This piece is the frame of a micro servo: it carries the motor, the gear axles and the position sensor. Sizes are in mm; z = 0 at its lower seam, y along the case from its centre.

- Motor: can 8 across, flats 6 apart facing ±y; axis y = -6.3, front face z = 8.0, front boss 3.0 x 0.6. It must not turn.
- Steel gear pin, diameter 1: y = -1.2, lower end z = 6.7, side load 10 N. An 8.96 wheel turns on it, underside z = 8.8.
- Output shaft, diameter 1.2: y = 4.8, turning, side load 10 N. A gear round it rests at z = 10.15.
- Potentiometer, 8 wide: same axis, seating face z = 6.2, pilot 3.7 x 0.6, two hooks at x = ±3.1 catching at z = 9.05.
- Upper cover: 11.2 x 21.0 outside, 9.4 x 19.2 inside, seam z = 9.0.
- Lower cover: three lips, 0.5 thick and 0.6 high, outer faces at x = ±5.18 (14.0 long) and y = -10.08 (4.0 long).
- Four 1.2 screws pass at x = ±4.4, y = ±9.3.
- Three 0.8 wires leave at +y, centred 0.1 below the lower seam.
- -10 to 50 °C; 200,000 a year.

Everything hangs from or stands on one level, so I put a 1.0 mm deck at the top and core the rest from below. It is injection moulded in PA6, which serves as a bearing for the steel shaft and takes light press fits.

- The motor's pocket is 3.0 deep and 5.92 across the flats, so its ribs grip the can by 0.08 and take the torque.
- The pin is pressed into a 0.97 seat, 2.1 deep, down to a floor that sets its height. A socket under the deck gives that depth.
- A 0.4 well in the deck gives the first wheel room and holds grease. A small pad in it carries the wheel.
- The output shaft runs in a 1.24 bore. Its boss rises to z = 10.15 and carries the gear.
- A ring 1.8 deep seats the potentiometer. Four ribs grip its flat sides, and two slots take the hooks.
- Six lips, 0.5 high, locate the upper cover with 0.05 of play a side; three rebates take the lower cover's lips.

The model, in build123d:

```python
"""Middle case. Carries the motor, the gear pin and the potentiometer under its deck; z = 0 at the lower seam."""

from collections import namedtuple
from math import radians, tan
from build123d import *

CASE_W, CASE_L, CORNER_R = 11.2, 21.0, 0.6  # at the upper seam
CAP_H, MIDDLE_H, TOP_H, TOWER_H = 3.3, 9.0, 5.2, 2.8
SMALL_R = 0.15
SEAM_BREAK = 0.08
DRAFT = 0.5
WALL, ROOF, LOWER_WALL = 0.9, 0.8, 1.0  # top case and floor; over the tower; middle case and cap
ROOM_R, FLOOR_R, LEAD_IN = 0.4, 0.25, 0.3  # inside corners, and mouths of press seats
REGISTER_PLAY, SEAT_PLAY = 0.05, 0.1  # a side on lips and pilots; beyond what must not bottom
LOWER_SEAM = CAP_H
UPPER_SEAM = LOWER_SEAM + MIDDLE_H
DRAFT_SLOPE = tan(radians(DRAFT))
SWELL = MIDDLE_H * DRAFT_SLOPE  # the draft makes the lower seam wider by this, a side
OUTPUT_Y, CENTRES = 4.8, 6.0
PIN_Y = OUTPUT_Y - CENTRES
PIN_BOSS_H = 0.3
PIN_SEAT_DEPTH = 0.9
TOWER_TOP = TOP_H + TOWER_H
SCREW_X, SCREW_Y = 4.4, 9.3
SCREW_CLEAR_D = 1.4
POST_R = 1.2
SCREWS = [(sx * SCREW_X, sy * SCREW_Y) for sx in (-1, 1) for sy in (-1, 1)]
DECK_T = 1.0
DECK_UNDER = MIDDLE_H - DECK_T
TOP_LIP_H, TOP_LIP_L, TOP_LIP_Y, TOP_END_LIP_L = 0.5, 3.0, 6.3, 5.6
MOTOR_SEAT_H, RIB_GRIP, RIB_T, RIB_PITCH = 3.0, 0.08, 0.6, 3.6
PIN_SOCKET_D, PIN_SOCKET_H, PIN_GRIP = 2.8, 2.4, 0.03
THRUST_PAD_D, THRUST_PAD_H, WELL_D, WELL_DEPTH = 2.2, 0.2, 9.3, 0.4  # under gear 1
SHAFT_BOSS_D, GEAR_PILOT_H = 2.4, 0.25
POT_SEAT_D, POT_SEAT_H, HOOK_SLOT_W = 5.4, 1.8, 1.0
POT_RIB_H, POT_RIB_PITCH, POT_RIB_OFFSET = 3.4, 1.8, 2.3
LIP_T, LIP_H, SIDE_LIP_L, END_LIP_L = 0.5, 0.6, 14.0, 4.0
Mesh = namedtuple("Mesh", "module pinion wheel centres pinion_shift pinion_tip_d wheel_tip_d pinion_fillet wheel_fillet")
MESH_1 = Mesh(0.18, 8, 47, 5.1, 0.8, 2.0, 8.96, 0.35, 0.45)  # motor to gear 1
MOTOR_Y = PIN_Y - MESH_1.centres
FACE_1 = 0.8
WHEEL_GAP = 0.3
RUNNING_PLAY = 0.04
PIN_SEAT_PLAY = 0.02
GEAR_1_Z = UPPER_SEAM - WELL_DEPTH + THRUST_PAD_H
GEAR_2_Z = GEAR_1_Z + FACE_1 + WHEEL_GAP
TOWER_CEILING_Z = UPPER_SEAM + TOWER_TOP - ROOF
PIN_D, PIN_L = 1.0, 10.0  # ISO 8734
PIN_Z = TOWER_CEILING_Z - PIN_BOSS_H + PIN_SEAT_DEPTH - SEAT_PLAY - PIN_L
PIN_DEPTH = GEAR_1_Z - PIN_Z  # the pin stands on the floor of its seat
SHAFT_D = 1.2
MOTOR_D = 8.0
MOTOR_AF = 6.0
MOTOR_L = 8.5
MOTOR_BOSS_D = 3.0
MOTOR_Z = LOWER_SEAM + DECK_UNDER
POT_W = 8.0
POT_PILOT_D = 3.7
HOOK_X = 3.1
HOOK_W = 1.6
BOARD_T = 0.8
BOARD_Z = MOTOR_Z - MOTOR_L - BOARD_T
WIRE_D = 0.8
WIRE_Z = BOARD_Z + BOARD_T + WIRE_D / 2
NOTCH_W, NOTCH_H, GRIP_GAP, GRIP_R = 2.6, 0.9, 0.55, 0.4  # the lead's way out, and the two beads that grip it there
NOTCH_Y = CASE_L / 2 + SWELL - LOWER_WALL / 2
UP = (Align.CENTER, Align.CENTER, Align.MIN)
DOWN = (Align.CENTER, Align.CENTER, Align.MAX)


def case_outline(z=0.0, inset=0.0):
    """The outside of the case in plan, drawn in by inset."""
    with BuildSketch(Plane.XY.offset(z)) as plan:
        RectangleRounded(CASE_W - 2 * inset, CASE_L - 2 * inset, CORNER_R - inset)
    return plan.sketch


def room_outline(inset, post_r, z=0.0):
    """The inside of the case in plan, between its walls and the four screw posts."""
    with BuildSketch(Plane.XY.offset(z)) as plan:
        Rectangle(CASE_W - 2 * inset, CASE_L - 2 * inset)
        with Locations(SCREWS):
            Circle(post_r, mode=Mode.SUBTRACT)
        square_corners = [v for v in plan.vertices() if abs(abs(v.X) - (CASE_W / 2 - inset)) < 1e-6 or abs(abs(v.Y) - (CASE_L / 2 - inset)) < 1e-6]
        fillet(square_corners, ROOM_R)
    return plan.sketch


def two_flats(diameter, across, z=0.0, y=0.0):
    """A circle with two flats that face along Y."""
    with BuildSketch(Plane.XY.offset(z)) as plan:
        with Locations((0, y)):
            Circle(diameter / 2)
            Rectangle(2 * diameter, across, mode=Mode.INTERSECT)
    return plan.sketch


def rims(part, z, radius):
    """The round edges of that radius at that height."""
    return [e for e in part.edges().filter_by(GeomType.CIRCLE) if abs(e.arc_center.Z - z) < 1e-4 and abs(e.radius - radius) < 0.025]


def level_face(part, z):
    """The largest level face at that height."""
    return part.faces().filter_by(Plane.XY).filter_by_position(Axis.Z, z - 1e-4, z + 1e-4).sort_by(SortBy.AREA)[-1]


def drafted(plan, height, angle=DRAFT, end_r=0):
    """A level sketch extruded up (down, for a negative height); it narrows as it goes, and end_r rounds its far end."""
    way, z = Vector(0, 0, 1 if height > 0 else -1), plan.vertices()[0].Z
    with BuildPart() as prism:
        extrude(plan, abs(height), dir=way)
        draft(prism.faces().filter_by(lambda f: abs(f.normal_at().Z) < 0.1), Plane((0, 0, z), z_dir=way), angle)
        if end_r:
            fillet(level_face(prism, z + height).edges(), end_r)
    return prism.part


def lips(play, z=0.0):
    """The cap's three locating lips in plan; the short one keys it end for end."""
    x, y = CASE_W / 2 + SWELL - LOWER_WALL, CASE_L / 2 + SWELL - LOWER_WALL
    with BuildSketch(Plane.XY.offset(z)) as plan:
        with GridLocations(2 * x + LIP_T, 0, 2, 1):
            Rectangle(LIP_T + 2 * play, SIDE_LIP_L + 2 * play)
        with Locations((0, -y - LIP_T / 2)):
            Rectangle(END_LIP_L + 2 * play, LIP_T + 2 * play)
    return plan.sketch


def lead_notch(z):
    """The lead's way through the end wall; a bead on the middle case and one on the cap grip its insulation."""
    with BuildPart() as notch:
        with BuildSketch(Plane.YZ):
            with Locations((NOTCH_Y, z)):
                Rectangle(2 * LOWER_WALL, NOTCH_H)
                with GridLocations(0, GRIP_GAP + 2 * GRIP_R, 1, 2):
                    Circle(GRIP_R, mode=Mode.SUBTRACT)
        extrude(amount=NOTCH_W / 2, both=True)
    return notch.part


with BuildPart() as case:
    add(drafted(case_outline(inset=-SWELL), MIDDLE_H))
    chamfer(level_face(case, MIDDLE_H).edges(), SEAM_BREAK)

    # six lips that register the top case
    with BuildSketch(Plane.XY.offset(MIDDLE_H)):
        with GridLocations(CASE_W - 2 * (WALL + REGISTER_PLAY) - LIP_T, 2 * TOP_LIP_Y, 2, 2):
            Rectangle(LIP_T, TOP_LIP_L)
        with GridLocations(0, CASE_L - 2 * (WALL + REGISTER_PLAY) - LIP_T, 1, 2):
            Rectangle(TOP_END_LIP_L, LIP_T)
    extrude(amount=TOP_LIP_H, taper=DRAFT)
    chamfer(case.edges().group_by(Axis.Z)[-1], SMALL_R)

    # room under the deck
    add(drafted(room_outline(LOWER_WALL - SWELL, POST_R), DECK_UNDER, end_r=FLOOR_R), mode=Mode.SUBTRACT)

    # motor seat: four ribs and a cross wall that carries the gear pin's socket
    span, back, front = CASE_W - WALL, (WALL - CASE_L) / 2, MOTOR_Y + MOTOR_AF / 2 + RIB_T
    with BuildSketch(Plane.XY.offset(DECK_UNDER), mode=Mode.PRIVATE) as seat:
        with Locations((0, MOTOR_Y)):
            Rectangle(span, RIB_T)
        with Locations((0, front)):
            Rectangle(span, RIB_T + SEAT_PLAY, align=(Align.CENTER, Align.MAX))
            with GridLocations(RIB_PITCH, 0, 2, 1):
                Rectangle(RIB_T, front - back, align=(Align.CENTER, Align.MAX))
    with BuildSketch(Plane.XY.offset(DECK_UNDER), mode=Mode.PRIVATE) as socket:
        with Locations((0, PIN_Y - WALL)):
            SlotCenterToCenter(2 * WALL, PIN_SOCKET_D, rotation=90)
    add(drafted(seat.sketch, -MOTOR_SEAT_H))
    add(drafted(socket.sketch, -PIN_SOCKET_H))
    seat_mouth, boss_r = DECK_UNDER - MOTOR_SEAT_H, (MOTOR_BOSS_D + PIN_SEAT_PLAY) / 2
    extrude(two_flats(MOTOR_D - RIB_GRIP, MOTOR_AF - RIB_GRIP, seat_mouth, MOTOR_Y), MOTOR_SEAT_H, mode=Mode.SUBTRACT)
    add(drafted(two_flats(MOTOR_D + SMALL_R, MOTOR_AF + SMALL_R, seat_mouth, MOTOR_Y), 2 * LEAD_IN, 15), mode=Mode.SUBTRACT)
    with Locations((0, MOTOR_Y, DECK_UNDER)):
        Cylinder(boss_r, DECK_T, align=UP, mode=Mode.SUBTRACT)
    chamfer(rims(case, DECK_UNDER, boss_r), SMALL_R)

    # well for gear 1 and its grease, and the gear pin's press seat in a thrust pad
    pad_top, seat_r = GEAR_1_Z - LOWER_SEAM, (PIN_D - PIN_GRIP) / 2
    with Locations((0, PIN_Y, MIDDLE_H)):
        Cylinder(WELL_D / 2, WELL_DEPTH, align=DOWN, mode=Mode.SUBTRACT)
    with Locations((0, PIN_Y, pad_top)):
        Cylinder(THRUST_PAD_D / 2, THRUST_PAD_H, align=DOWN)
        Cylinder(seat_r, PIN_DEPTH, align=DOWN, mode=Mode.SUBTRACT)

    # bearing of the sensor shaft, whose top carries and pilots gear 2
    boss_top, bore_r = GEAR_2_Z + GEAR_PILOT_H - LOWER_SEAM, (SHAFT_D + RUNNING_PLAY) / 2
    with Locations((0, OUTPUT_Y, boss_top)):
        Cylinder(SHAFT_BOSS_D / 2, boss_top - MIDDLE_H, align=DOWN)
        Cylinder(bore_r, boss_top - DECK_UNDER, align=DOWN, mode=Mode.SUBTRACT)
    chamfer(rims(case, pad_top, seat_r) + rims(case, boss_top, bore_r), SMALL_R)
    fillet(rims(case, MIDDLE_H, SHAFT_BOSS_D / 2), SEAT_PLAY)

    # four ribs that grip the potentiometer's flat sides, so that it can't turn
    grip_x, rib_end = (POT_W - RIB_GRIP) / 2, DECK_UNDER - POT_RIB_H
    with BuildSketch(*[Plane.XZ.offset(POT_RIB_OFFSET - OUTPUT_Y + side * POT_RIB_PITCH / 2) for side in (-1, 1)]):
        Polygon((grip_x, DECK_UNDER), (grip_x, rib_end + 2 * LEAD_IN), (grip_x + FLOOR_R, rib_end), (span / 2, rib_end), (span / 2, DECK_UNDER), align=None)
        mirror(about=Plane.YZ)
    extrude(amount=RIB_T / 2, both=True)

    # the potentiometer's seat, and slots for its hooks
    pilot_r = POT_PILOT_D / 2 + REGISTER_PLAY
    with Locations((0, OUTPUT_Y, DECK_UNDER)):
        Cylinder(POT_SEAT_D / 2, POT_SEAT_H, align=DOWN)
        Cylinder(pilot_r, POT_SEAT_H, align=DOWN, mode=Mode.SUBTRACT)
        with GridLocations(2 * (HOOK_X - REGISTER_PLAY) + HOOK_SLOT_W, 0, 2, 1):
            Box(HOOK_SLOT_W, HOOK_W + 2 * SEAT_PLAY, DECK_T, align=UP, mode=Mode.SUBTRACT)
    chamfer(rims(case, DECK_UNDER - POT_SEAT_H, pilot_r), LEAD_IN)
    fillet(rims(case, DECK_UNDER, POT_SEAT_D / 2) + rims(case, DECK_UNDER, pilot_r), FLOOR_R)

    # screw holes, rebates for the cap's lips, and the upper part of the lead's notch
    with Locations(SCREWS):
        Cone(SCREW_CLEAR_D / 2 + SWELL, SCREW_CLEAR_D / 2, MIDDLE_H, align=UP, mode=Mode.SUBTRACT)
    extrude(lips(REGISTER_PLAY), LIP_H + SEAT_PLAY, mode=Mode.SUBTRACT)
    add(lead_notch(WIRE_Z - LOWER_SEAM), mode=Mode.SUBTRACT)

result = case.part
```
